Each arm of our spraying drone carries a speed controller with a status lamp inside its metal case. The lamp shines out through a 10 mm hole, which is too small a spot to read in daylight from a few metres or from the side. I want a lit window over it.

The case's end wall is flat, 86 mm wide and 32 mm high, and leans back 1.2°. Measured up from the case's foot, the hole's centre is at 18 mm, in the middle of the width. There is nothing else on that wall, and free air in front of it.

It must keep water out of the hole, and survive sun, fertiliser mist, daily hosing and a knock from a hand. No load otherwise. Four per aircraft makes 4,000 a year.

To turn a 10 mm spot into a readable patch, the window has to stand off from the hole and scatter the light. I make it a shallow hollow box in opal polycarbonate, which diffuses by itself and takes knocks. I choose a UV-stabilised grade, because plain polycarbonate yellows and turns brittle in the sun. Ammonia attacks it too, so a bonded sample has to stand the fertilisers in use before the mould is cut.

It is 48 × 24 mm and 9 mm high. Centred on the hole, it reaches from 6 to 30 mm on the 32 mm wall. The hollow is 7 mm deep, so the light spreads before it meets the face. The long sides glow too, which helps from above and below. The short ones, 22 mm from the hole's centre, get at most about 4% of the direct light on the face's middle, so from the left or right the face itself must be read.

The walls are 2 mm all round, so the lens cools evenly. It doesn't glow evenly: even if the whole hole is lit, the face gets only about 20% of its middle's direct light 10 mm to the side, and about 2% at 20 mm. The bright patch is thus some 20 mm wide, and the ends stay dim. White paint on the case's wall inside the rim brightens them. Before the mould is cut, a sample must show that the patch reads in daylight from a few metres and from the side. Its sides draw in by 5° for the mould, and the front edge is rounded by 3 mm.

The open back leaves a flat 2 mm rim, which is bonded to the case. The bond closes the hole against water and needs no screws.

CAD program (CadQuery, mm):

```python
"""Status lens. Diffuser over the speed controller's lamp, moulded in UV-stabilised opal polycarbonate.

The origin is the hole's centre on the case's wall, 18 mm above the case's foot; x runs across the wall and z out of it.
"""

import cadquery as cq

LENS_W = 48
LENS_H = 24
LENS_T = 9


def dome(inset):
    """The lens's form, drawn in by the inset at its sides and top."""
    outline = (
        cq.Sketch()
        .rect(LENS_W - 2 * inset, LENS_H - 2 * inset)
        .vertices()
        .fillet(5 - inset)
    )
    return (
        cq.Workplane("XY")
        .placeSketch(outline)
        .extrude(LENS_T - inset, taper=5)
        .faces(">Z")
        .edges()
        .fillet(3 - inset)
    )


lens = dome(0).cut(dome(2))

result = lens
```
